Please design the plate that closes the rear end of our glazing robot's steering arm and carries the rear counterweight.

Datum is the top face of the lower deck, on the machine's centreline. The upper deck's underside is 155 mm above it. Both decks are 188 mm wide and run 14 mm past the ends of the two mast sides, which stand 100 mm apart over their outer faces and butt against your plate. The counterweight is a 63 kg slab, 75 mm thick, lying flat against the plate's rear face. It has two 17.5 mm holes, 144 mm apart and 77 mm above the datum, for M16 bolts put in from behind. These lie outside the mast sides, where the side weights, hung first, shut off the space between the decks, so nobody can reach a nut there. Allow for 3 g jolts on site floors. The machine stands out in the rain. We build 120 a year.

The slab pulls with 63 x 9.81 x 3 = 1.9 kN in a jolt, only 37.5 mm from the plate, so bending is slight. The bolts decide the thickness. With no access for nuts, the plate itself is tapped M16, and 20 mm gives 1.25 diameters of thread in S355.

The outline is a plain rectangle, 188 x 155 mm, which fills the gap between the decks and closes the arm as a box. Since the decks end 14 mm behind the mast sides, a 20 mm plate stands 6 mm proud of them. That leaves a ledge for a fillet weld along both decks and keeps the slab off their edges.

It is laser-cut. The two threads are drilled and tapped after welding, so that they come true to the finished arm, and the plate is powder coated with it.

CAD program (CadQuery, mm):

```python
"""Tail plate. x runs across the machine, y up from the ground and z to the rear; the top face of the lower deck is at y = 380."""

import cadquery as cq

SIDES = (-1, 1)  # left, right
TAIL_LOW = 380
TAIL_TOP = 535
TAIL_Y = 94
TAIL_T = 20
SLAB_BOLT_Y = 72
SLAB_BOLT_Z = 457


def make_tail_plate():
    return (
        cq.Workplane("XY")
        .center(0, (TAIL_LOW + TAIL_TOP) / 2)
        .rect(2 * TAIL_Y, TAIL_TOP - TAIL_LOW)
        .extrude(TAIL_T)
        .cut(
            cq.Workplane("XY")
            .pushPoints([(s * SLAB_BOLT_Y, SLAB_BOLT_Z) for s in SIDES])
            .circle(16 / 2)
            .extrude(TAIL_T)
        )
    )


result = make_tail_plate()
```
